- Joins a drone's leg to its skid; 1,200 a year.
- Datum: where the two axes cross, at right angles.
- Skid: a level tube of 16 mm with a 0.7 mm wall, which runs through. Its axis is 14 mm above the floor, and the skid should flex before the joint touches. It is of 7075-T6, carries two legs 112 mm apart and rests on rubber end caps, which bear about 176 mm beyond each leg.
- Leg: a tube of 20 mm with a 0.6 mm wall, 20 degrees from upright. It ends 9.5 mm from the datum. An M3 bolt square to the skid crosses it 12 mm from that end, inside a sleeve of 5 mm, 19.4 mm long.
- The leg must come off for repair; the skid may stay.
- Load: 81 N at rest, about ten times that in the hardest landing.
- Wet grass, dust and concrete.

Neck and lower end share the leg's axis, so the body is turned from 6061-T6 bar. The skid's bore, the bolt hole and the slit are milled afterwards.

The lower end is a ball of 10 mm radius. It looks the same at any tilt and, unloaded, stands 4 mm above the floor, so the skid can flex first. At 81 N a leg the skid sags 81 × 176³ / (3 × 72,000 × 987) = 2.1 mm if the legs keep the joints from tilting, and 4.0 mm if they don't. The gap is therefore used up at about 80 to 160 N: the ball may just touch under the standing drone, and in a hard landing it strikes the ground and takes the rest. Its wall under the skid is about 2 mm at the middle and runs out to nothing 6 mm to either side.

The skid stays, so it is bonded in a bore of 16.1 mm. This avoids drilling the tube where it bends most.

The leg has to come off, so its neck is a clamp: 23 mm outside, bored to 20.2 mm, with a slit 1.2 mm wide and 17.5 mm deep. The cross bolt closes it. The neck grips the 20 mm tube first; the 19.4 mm sleeve then limits how far it can be crushed. Spot faces give the bolt's head and nut a flat seat on the round neck.

The part in FreeCAD (millimetres):

```python
"""Skid tee. Bonded on the skid; a bolt shuts its slit neck on the strut."""

import FreeCAD as App
import Part
from FreeCAD import Vector

M3_CLEAR = 3.2
LEAD_IN = 0.5
CLAMP_PLAY = 0.2
SLIT = 1.2
FLAT_D, FLAT_DEPTH = 7, 0.4  # spot faces under the cross bolts' heads and nuts
STRUT_D = 20
SKID_D = 16
STRUT_BOLT = 12  # from each end of the strut
FITTING_D = 23
FITTING_SLIT = 17.5
TEE_FLOOR, TEE_TOP, TEE_BALL_R, BOND_PLAY = 9.5, 28, 10, 0.1


def spot_faces(diameter):
    """The flats at both ends of a cross bolt, which lies along z through a barrel of that diameter."""
    return Part.makeCompound([
        Part.makeCylinder(FLAT_D / 2, 2 * FLAT_DEPTH, Vector(0, 0, z - FLAT_DEPTH))
        for z in (diameter / 2, -diameter / 2)
    ])


ball = Part.makeSphere(TEE_BALL_R, Vector(0, 0, 0), Vector(0, 0, 1), -90, 0, 360)
flare = Part.makeCone(TEE_BALL_R, FITTING_D / 2, TEE_FLOOR)
neck = Part.makeCylinder(FITTING_D / 2, TEE_TOP - TEE_FLOOR, Vector(0, 0, TEE_FLOOR))
tee = ball.multiFuse([flare, neck]).removeSplitter()

bore_r = (STRUT_D + CLAMP_PLAY) / 2
tee = tee.cut(Part.makeCylinder(bore_r, TEE_TOP - TEE_FLOOR, Vector(0, 0, TEE_FLOOR)))
tee = tee.cut(Part.makeCone(bore_r, bore_r + LEAD_IN, LEAD_IN, Vector(0, 0, TEE_TOP - LEAD_IN)))
tee = tee.cut(Part.makeBox(SLIT, 2 * FITTING_D, FITTING_SLIT, Vector(-SLIT / 2, -FITTING_D, TEE_TOP - FITTING_SLIT)))

tee = tee.cut(Part.makeCylinder((SKID_D + BOND_PLAY) / 2, 2 * FITTING_D, Vector(0, -FITTING_D, 0), Vector(0, 1, 0)))

bolt_z = TEE_FLOOR + STRUT_BOLT
tee = tee.cut(Part.makeCylinder(M3_CLEAR / 2, 2 * FITTING_D, Vector(-FITTING_D, 0, bolt_z), Vector(1, 0, 0)))
flats = spot_faces(FITTING_D)
flats.Placement = App.Placement(Vector(0, 0, bolt_z), App.Rotation(Vector(0, 1, 0), 90))
tee = tee.cut(flats)

result = tee.removeSplitter()
Part.show(result)
```
